A sensor mast stands beside a drone's body, and its foot is fixed to the flat lid. Take the mast's axis at the lid's top face as datum. The lid's flat top ends 12 mm inboard of the axis, and its side slopes out to 8 mm. It has four M3 threaded inserts, 17 mm to each side fore and aft, in rows 27 and 55 mm inboard. The mast is a 16 mm carbon tube whose lower end is 4 mm up; it must pull out for transport after one screw is loosened. The sensor's lead comes down inside the tube and has to carry on down past the body. A battery sticks out under the mast, its top 35 mm below the datum and its front end 2 mm ahead of the axis, so the lead must pass in front of it. A knock of 20 N can hit the sensor 432 mm up, from any side. Output is 100 a year, used in rain.

The knock makes 20 N × 432 mm = 8.6 N·m, and the foot has to carry it sideways from an overhanging mast to the lid. A plain 4 mm plate would see over 80 MPa at the outer screws, more than PA12 can bear. Two 4 mm ribs, about 20 mm high there, bring it down to some 12 MPa. Across rows 28 mm apart, each screw then pulls with about 155 N.

Ribs, barrel and clamp in one piece suit powder printing. The barrel is 24 mm across and holds the tube 35 mm deep in a 16.1 mm bore. A 1.2 mm slit and one M3 pinch screw on the outboard side grip it, with the nut held in a hexagonal pocket. The tube stands on a ledge, and a 12 mm hole through that lets the lead drop out below, clear of the lid's edge. From there it has 35 mm of height in which to step some 11 mm forward, past the front of the battery.

The model, in CadQuery:

```python
"""Mast foot."""

import math

import cadquery as cq

PRINT_PLAY = 0.3  # running fit in printed nylon, on the diameter
LEAD_IN = 0.5
M3_CLEAR = 3.4
M3_NUT = 5.5
PINCH_NUT_SEAT = 3.5
TOP = 139
LINK_D = 16
LINK_BORE = 14
MAST_AT = (45, 75)
MAST_FOOT = (143, 178)
FOOT_X = (28, 62)
FOOT_SCREWS = [(x, y) for x in FOOT_X for y in (20, 48)]


def turned(profile):
    """Revolves (diameter, height) points about the Z axis."""
    points = [(d / 2, z) for d, z in profile]
    return cq.Workplane("XZ").polyline(points).close().revolve(360, (0, 0, 0), (0, 1, 0))


def pinch_plane(x):
    return cq.Workplane("YZ", origin=(x, 12.5, top - 10))


low, top = MAST_FOOT[0] - TOP, MAST_FOOT[1] - TOP
spots = [(x - MAST_AT[0], y - MAST_AT[1]) for x, y in FOOT_SCREWS]

foot = (
    cq.Workplane("XY")
    .polyline([(-23, -61), (23, -61), (23, -20), (10, 4), (-10, 4), (-23, -20)])
    .close()
    .extrude(low)
    .edges("|Z")
    .fillet(5)
)
socket = turned([(0, 0), (24, 0), (24, top - 4), (21, top), (0, top)])
part = foot.union(socket)

for x in (-8, 4):
    rib = (
        cq.Workplane("YZ", origin=(x, 0, 0))
        .polyline([(-58, low - 1), (-4, low - 1), (-4, top - 9), (-9, top - 9)])
        .close()
        .extrude(4)
    )
    part = part.union(rib)

clamp = (
    cq.Workplane("XY", origin=(0, 12.5, top - 16))
    .rect(16, 9)
    .extrude(12)
    .edges("|Z")
    .fillet(2)
)
part = part.union(clamp)

# A flat-bottomed bore with a lead-in.
bore_d = LINK_D + 0.1
bore = turned([(0, top), (bore_d + 2 * LEAD_IN, top), (bore_d, top - LEAD_IN), (bore_d, low), (0, low)])
part = part.cut(bore)
part = part.cut(cq.Workplane("XY").circle((LINK_BORE - 2) / 2).extrude(low))

slit = cq.Workplane("XY", origin=(0, 9, 12)).rect(1.2, 18).extrude(top - 12)
part = part.cut(slit)

part = part.cut(pinch_plane(-14).circle(M3_CLEAR / 2).extrude(28))
part = part.cut(pinch_plane(6).circle(6.4 / 2).extrude(10))
nut_corners = (M3_NUT + PRINT_PLAY) / math.cos(math.radians(30))
part = part.cut(pinch_plane(-16).polygon(6, nut_corners).extrude(16 - PINCH_NUT_SEAT))

part = part.cut(cq.Workplane("XY").pushPoints(spots).circle(M3_CLEAR / 2).extrude(low))

result = part
```
